Tyres throw dust into a robot's covers. A liner round each wheel opening has to keep it out. Two per robot, so 600 a year.

Positions are x outward, y along the robot from the axle, z above the floor.
- The tyre has a 100 mm radius at z 100 and spans x 270 to 320. It can rise 13 mm in the worst case and must not rub.
- The liner is welded to the inner face, at x 321.5, of a 1.5 mm aluminium side panel. The panel's opening has a 110 mm radius about the axle and straight sides below it. The weld is made from behind, before the panel goes onto the robot.
- A base plate lies below, with its top at z 29 and its edge at y ±110.
- A screwdriver 9 mm across must pass upright at x 303, y ±126.

The tyre's rise sets the radius: 100 + 13 mm must fit inside, so the liner has 114 mm. That puts it 4 mm behind the edge of the panel's opening. The ledge this leaves looks into the robot, and the panel's edge hides it from outside. The welder lays the seam there from behind, with the loose panel face down on the bench.

It is a plain strip of 1.5 mm aluminium 5052, the panel's own metal, laser-cut and rolled into a half circle with straight legs. Developed, it measures about 500 × 52 mm. The 52 mm width takes it in to x 269.5 and over the whole tread. A strip of 22 mm would cover only the outer 20 mm, and the other 30 mm would throw their dust past it into the covers. Further in, a cable tray ends at x 268, which leaves 1.5 mm.

The designer of the cables is asked to lead four of them round the liner, since they cross its space: the supply of each wheel's drive, the right wheel's encoder cable, and the data cable of the display and service socket. On the right side a tie mount on the base plate, at x 270, y -125, would touch the liner's leg, and is to move 3 mm away from it.

The legs stand at y 114 to 115.5, over the base plate and not in its bay, so they stop at z 30, 1 mm above it. The panel can then be put on from the side without catching. To the screwdriver's path at y 121.5 there remain 6 mm.

The strip's edges are broken by hand before rolling.

The model, in CadQuery:

```python
"""Arch liner."""

import cadquery as cq

SKIN = 1.5  # sheet thickness
PANEL_X = 323
ARCH_R = 110
ARCH_DEEP = 52  # from the panel inward, over the whole width of the tread
LINER_R = ARCH_R + 4  # the liner stands back from the arch's edge, and clears the tyre at its full rise of 13 mm
WHEEL_D = 200
AXLE_Z = WHEEL_D / 2
BASE_Z = 25
BASE_T = 4
BED = BASE_Z + BASE_T


def arch(radius, x):
    return (
        cq.Workplane("YZ", origin=(x, 0, 0))
        .moveTo(-radius, BED + 1)
        .lineTo(-radius, AXLE_Z)
        .threePointArc((0, AXLE_Z + radius), (radius, AXLE_Z))
        .lineTo(radius, BED + 1)
        .close()
    )


liner = (
    arch(LINER_R + SKIN, PANEL_X - SKIN)
    .extrude(-ARCH_DEEP)
    .cut(arch(LINER_R, PANEL_X).extrude(-2 * ARCH_DEEP))
)

result = liner
```
